Design the open tub of a pipette-tip rack. Datum: rack centre on the bench, front −y; mm.

The tip deck, 117.4 × 79.6 outside, stands at z 36.2; a notch 2.4 wide, 2.6 high, at x 0 in each long side locates it. Its sprung end barbs, flat tops at z 42.9, reach x ±59.1 and must lock with at least 1 mm free lift. Fingers reach its lips through the ends: 23 wide, z 49.1 to 50.3.

The lid lands at z 50.5; its inside is x ±61.5, y ±42.5. Its ears, x 61.4 to 62.9, have 5.1 seats at y 34, z 38. Its sprung latch sill is at y −46.7, z 39.8, window 7.4 wide. A peg, 2.4 wide, y −45.4 to −43.9, reaches z 41.2. Heels at x ±7.5 reach y −41.9.

A pressed row brings 170 N. Steam 121 °C; tips visible, dust out. 1,000,000 yearly.

The tub must carry a row load, lock a deck and hold a lid, so I put all three interfaces into one clear polypropylene injection moulding, which also stands the steam.

It is 121 × 83 × 50.5 mm with 1.1 mm walls and 1.5° of draft. Side panels recessed 2 mm make ledges at z 36.2, so the 170 N runs down the walls to four corner feet. Keys 2 mm wide fit the deck's notches with 0.2 mm a side.

Inside each end wall, below a finger notch, a bar starts at x 58.3 and z 44. The barb bites 0.8 mm under it, with 1.1 mm of lift. The bar's steel comes from below; a baffle laps the slit it leaves.

Pins of 4.8 mm give the ears 0.3 mm of play; 6 mm bosses keep the ears off the wall. The front catch bites 0.9 mm over the sill. It slopes underneath to draw the lid down, and has a pocket for the peg.

The part in CadQuery (millimetres):

```python
"""Base."""

from math import radians, tan
import cadquery as cq

DRAFT = 0.75
PLAY = 0.2
LAND = 0.5
BASE_L, BASE_W, BASE_H, BASE_R, BASE_DRAFT = 121, 83, 50.5, 4, 1.5
WALL, FOOT_H, BLEND = 1.1, 0.9, 0.5
FLOOR_Z, LEDGE_Z = FOOT_H + WALL, 36.2
PANEL_L, PANEL_W, RECESS, ARCH_R = 104, 66, 2, 8
GUSSET_X, GUSSET_T, GUSSET_TOP_Y, GUSSET_FOOT_Y = 18, 1.2, 37, 30
RIDGE_X, RIDGE_Y, RIDGE_L, RIDGE_W, RIDGE_H, RIDGE_T, RIDGE_END = 52, 33, 101, 61, 2, 0.8, 35
NOTCH_W, NOTCH_H, NOTCH_R, NOTCH_SIDE = 25.5, 5.3, 2, 72
BAR_W, BAR_X, BAR_T, BAR_Z, BAR_H = 14, 58.3, 1, 44, 1.1  # inside each end wall, above the rising arc of the pinched barb
BAFFLE_X, BAFFLE_Z = 57.3, 39.5
KEY_W, KEY_H = 2, 2.4
PIN_Y, PIN_Z, PIN_D, PIN_END_X = 34, 38, 4.8, 63.8
BOSS_D, BOSS_X = 6, 61.1  # keeps the lid's ears off the wall
CATCH_W, CATCH_Z, CATCH_TOP, CATCH_RAMP = 5.6, 39.5, 43.8, 1.2
CATCH_BITE, CATCH_RISE, PRELOAD = 0.9, 50, 0.1
NUB_X, NUB_W, NUB_H, NUB_T = 7.5, 3.5, 1, 0.25
SILL_Y = -46.7
SILL_Z = 39.8
PEG_Y = -45.4
PEG_H = 2.8
NOSE_Z = SILL_Z + (CATCH_BITE - PRELOAD) * tan(radians(CATCH_RISE))


def slope(angle):
    return tan(radians(angle))


def block(length, width, radius, z0, z1, draft, inset=0, edge=0):
    """A round-cornered block that has its size at z0 and narrows toward z1, where its edge may be rounded."""
    outline = cq.Sketch().rect(length - 2 * inset, width - 2 * inset).vertices().fillet(radius - inset)
    part = (
        cq.Workplane(cq.Plane((0, 0, z0), (1, 0, 0), (0, 0, z1 - z0)))
        .placeSketch(outline)
        .extrude(abs(z1 - z0), taper=draft)
    )
    if edge:
        part = part.faces(">Z" if z1 > z0 else "<Z").edges().fillet(edge)
    return part


def tub(inset=0):
    """The base's outer form, or with an inset the room inside it."""
    # Top band on four corner columns, which end in the feet
    part = block(BASE_L, BASE_W, BASE_R, BASE_H, inset, BASE_DRAFT, inset, BLEND)
    height = LEDGE_Z - WALL + inset
    for plane, width in (("XZ", PANEL_L), ("YZ", PANEL_W)):
        arch = (
            cq.Sketch()
            .trapezoid(width + 2 * inset, height, 90 - DRAFT)
            .vertices(">Y")
            .fillet(ARCH_R + inset)
        )
        part = part.cut(
            cq.Workplane(plane, origin=(0, 0, height / 2)).placeSketch(arch).extrude(BASE_L, both=True)
        )
    # Recessed panels and floor
    return part.union(
        block(BASE_L - 2 * RECESS, BASE_W - 2 * RECESS, BASE_R, BASE_H, FOOT_H + inset, BASE_DRAFT, inset, BLEND)
    )


def bar_blades():
    """The steel that rises behind the top band to form the undersides of the two bars."""
    height = BAR_Z - LEDGE_Z + WALL
    grow = 2 * height * slope(DRAFT)
    return (
        cq.Workplane("XY", origin=(0, 0, BAR_Z - height))
        .rarray(2 * BAR_X + BAR_T, 1, 2, 1)
        .rect(BAR_T + grow, BAR_W + grow)
        .extrude(height, taper=DRAFT)
    )


base = tub().cut(tub(WALL))

# Gussets inside the long panels
panel_y = BASE_W / 2 - RECESS - WALL / 2
for x in (-GUSSET_X, GUSSET_X):
    for side in (-1, 1):
        gusset = cq.Workplane("XY")
        for z, inner, thick in ((FLOOR_Z, GUSSET_FOOT_Y, GUSSET_T), (LEDGE_Z, GUSSET_TOP_Y, GUSSET_T / 2)):
            outer = panel_y - (BASE_H - z) * slope(BASE_DRAFT)
            gusset = gusset.copyWorkplane(
                cq.Workplane("XY", origin=(x, side * (inner + outer) / 2, z))
            ).rect(thick, outer - inner)
        base = base.union(gusset.loft(ruled=True))

# Floor ridges
for plane, place, length in (("XZ", RIDGE_Y, RIDGE_L), ("YZ", RIDGE_X, RIDGE_W)):
    ridge = cq.Sketch().trapezoid(length, RIDGE_H, RIDGE_END)
    for side in (-1, 1):
        base = base.union(
            cq.Workplane(plane, origin=(0, 0, FLOOR_Z + RIDGE_H / 2))
            .workplane(offset=side * place)
            .placeSketch(ridge)
            .extrude(RIDGE_T / 2, both=True)
        )

# Keys on the long ledges centre the deck
base = base.union(
    cq.Workplane("XY", origin=(0, 0, LEDGE_Z))
    .rarray(1, BASE_W - 2 * RECESS, 1, 2)
    .rect(KEY_W, RECESS)
    .extrude(KEY_H, taper=5)
)

# Finger notches
notch = cq.Sketch().trapezoid(NOTCH_W, NOTCH_H, NOTCH_SIDE, angle=180).vertices("<Y").fillet(NOTCH_R)
base = base.cut(
    cq.Workplane("YZ", origin=(0, 0, BASE_H - NOTCH_H / 2)).placeSketch(notch).extrude(BASE_L, both=True)
)
base = base.edges("|X and >Z").filter(lambda e: abs(e.Center().y) < NOTCH_W).fillet(NOTCH_R / 2)

# Inside the wall under each notch a bar, which the deck's barb hooks under
root_x = BASE_L / 2 - WALL
base = base.union(
    cq.Workplane("XZ")
    .polyline([(BAR_X, BAR_Z), (root_x, BAR_Z), (root_x, BAR_Z + BAR_H), (BAR_X, BAR_Z + LAND)])
    .close()
    .extrude(BAR_W / 2, both=True)
    .mirror("YZ", union=True)
)

# The slit that its steel leaves opens downward; the band laps a baffle there against dust, as the lid laps the rim
base = base.union(
    cq.Workplane("XY", origin=(0, 0, LEDGE_Z))
    .rarray(BAFFLE_X + root_x, 1, 2, 1)
    .rect(root_x - BAFFLE_X, BAR_W + 2 * WALL)
    .extrude(BAFFLE_Z - LEDGE_Z, taper=DRAFT)
)
base = base.cut(bar_blades())

# Pivot pins; cored from their ends against sink
for side in (-1, 1):
    for diameter, end_x in ((BOSS_D, BOSS_X), (PIN_D, PIN_END_X)):
        base = base.union(
            cq.Workplane("YZ", origin=(side * root_x, PIN_Y, PIN_Z))
            .circle(diameter / 2)
            .extrude(side * (end_x - root_x))
        )
base = base.edges("<X or >X").fillet(BLEND)
for side in (-1, 1):
    base = base.cut(
        cq.Workplane("YZ", origin=(side * PIN_END_X, PIN_Y, PIN_Z))
        .circle(PIN_D / 2 - WALL)
        .extrude(side * (BASE_L / 2 - PIN_END_X))
    )

# Catch, on an upright strip from the rim: a ramp above its nose, and a slope below that draws the lid down
root_y, nose_y = -BASE_W / 2 + WALL / 2, SILL_Y - CATCH_BITE
strip_y = -BASE_W / 2 - (BASE_H - CATCH_TOP) * slope(BASE_DRAFT)
base = base.union(
    cq.Workplane("YZ")
    .polyline([
        (root_y, CATCH_Z), (root_y, BASE_H), (-BASE_W / 2, BASE_H), (strip_y, CATCH_TOP),
        (nose_y + CATCH_RAMP, CATCH_TOP), (nose_y, NOSE_Z + LAND), (nose_y, NOSE_Z),
        (nose_y + (NOSE_Z - CATCH_Z) / slope(CATCH_RISE), CATCH_Z),
    ])
    .close()
    .extrude(CATCH_W / 2, both=True)
)

# Its pocket takes the lid's peg
base = base.cut(
    cq.Workplane("XY", origin=(0, (strip_y + PEG_Y - PLAY) / 2, CATCH_TOP))
    .rect(CATCH_W - 2 * WALL, strip_y - PEG_Y + PLAY)
    .extrude(-PEG_H - PLAY)
    .edges("|Z")
    .fillet(BLEND)
)

# Two nubs on the rim bear the lid's heels
base = base.union(
    cq.Workplane("XY", origin=(0, -BASE_W / 2, BASE_H))
    .rarray(2 * NUB_X, 1, 2, 1)
    .rect(NUB_W, 2 * NUB_T)
    .extrude(-NUB_H)
)

result = base
```
